Inside a robot arm's tube, a gear motor turns the joint through a pinion. This part holds the motor and steadies its shaft. Distances are from the motor's face towards the pinion.

- Motor: 22 mm, with a 12 mm pilot 1.8 mm high, four M2 threads 4 mm deep on a 17 mm circle, and a 5 mm shaft. Screws are M2 × 10.
- Plastic fitting round it: bore 23.7 mm up to a shoulder at 7 mm, 21.4 mm from there to 9.5 mm, then 17.6 mm from 9.5 mm on. The part is glued in, which fills the play, with an adhesive that lets go when heated.
- Two 3 mm pins enter from opposite sides at 3.5 mm, midway between motor screws.
- Shaft bush: 7 mm outside, 11 mm flange 1 mm thick. The pinion's hub begins at 22.6 mm.
- Pinion load: 430 N sideways at 30 mm and, as it is a bevel gear, about 70 N along the shaft towards the motor; motor torque 2.8 N m at peak.
- The motor comes out for service.
- 80 a year.

The pinion overhangs, so its side load tries to tip the motor. A thin flange alone would pass that moment to the plastic over a few millimetres. I add a long nose, so that rim and nose both bear in the fitting, their middles 11 mm apart. The nose takes 430 × 26.9/11.1 = 1,040 N, or 13 MPa between two flutes.

The rim is 23.5 mm across and 7 mm thick; the nose is 17.4 mm and ends at 21.5 mm, where the bush's flange lies on it. The 7 mm bore holds the bush close behind the pinion. Four flutes, 5 mm wide, let the motor's screw heads down to the rim and leave 2.5 mm of wall round the bore. The two pins take only the torque: 2.8/0.0235 = 119 N each. The glue holds the part against the pinion's thrust: 70 N on the rim's 487 mm² is 0.14 MPa. Should a hot motor soften it, the pins, which lie across the part's way out, hold the thrust too: 35 N each, or 124 N together with the torque.

Pilot recess, bore, rim and nose must run true to one another, so I turn it in aluminium 6061-T6, then mill the flutes and drill in a jig.

The model, in build123d:

```python
"""Motor seat. Rim and nose both lie in the fitting and share the pinion's moment; the pins take only the motor's torque."""

import math
from build123d import *

DIAGONALS = (45, 135, 225, 315)
SEAT_Z = 36
SEAT_D = 23.5
SEAT_T = 7
NOSE_D = 17.4
NOSE_Z = 21.5
GEAR_PCD = 17
GEAR_PILOT = 12
LOW = (Align.CENTER, Align.CENTER, Align.MIN)
CUT = Mode.SUBTRACT
sin, cos, tan = (lambda a, f=f: f(math.radians(a)) for f in (math.sin, math.cos, math.tan))
polar = lambda r, a: (r * cos(a), r * sin(a))


def posts(points, d, z0, z1, mode=Mode.ADD):
    """Upright bosses, or holes."""
    with Locations(*[(x, y, min(z0, z1)) for x, y in points]):
        Cylinder(d / 2, abs(z1 - z0), align=LOW, mode=mode)


def rod(a, b, d, mode=Mode.ADD):
    """A boss or a hole from point a to point b."""
    with Locations(Plane(a, z_dir=Vector(b) - Vector(a))):
        Cylinder(d / 2, (Vector(b) - Vector(a)).length, align=LOW, mode=mode)


def outline(points, plane=Plane.XZ):
    with BuildSketch(plane) as sketch:
        Polygon(*points, align=None)
    return sketch.sketch


motor_holes = lambda pcd=GEAR_PCD: [polar(pcd / 2, a) for a in DIAGONALS]
NOSE_TOP = SEAT_T + SEAT_Z - NOSE_Z
SEAT = [(SEAT_D / 2, 0), (SEAT_D / 2, SEAT_T - 0.4), (SEAT_D / 2 - 0.4, SEAT_T), (NOSE_D / 2, SEAT_T), (NOSE_D / 2, NOSE_TOP - 2.2), (NOSE_D / 2 - 0.9, NOSE_TOP)]
SEAT_PILOT = 2.5
NOSE_BORE = 7
FLUTE_W = 5

with BuildPart() as seat:
    revolve(outline([(GEAR_PILOT / 2 + 0.02, 0), *SEAT, (NOSE_BORE / 2, SEAT[-1][1]), (NOSE_BORE / 2, SEAT_PILOT), (GEAR_PILOT / 2 + 0.02, SEAT_PILOT)]), Axis.Z)
    with BuildSketch(Plane.XY.offset(SEAT_T)):  # flutes for the motor's screws
        with PolarLocations(GEAR_PCD / 2 + 3, 4, 45):
            SlotCenterToCenter(6, FLUTE_W)
    extrude(amount=NOSE_TOP, mode=CUT)
    posts(motor_holes(), 2.3, 0, SEAT_T, CUT)
    rod((-SEAT_D, 0, SEAT_T / 2), (SEAT_D, 0, SEAT_T / 2), 3, CUT)

result = seat.part
```
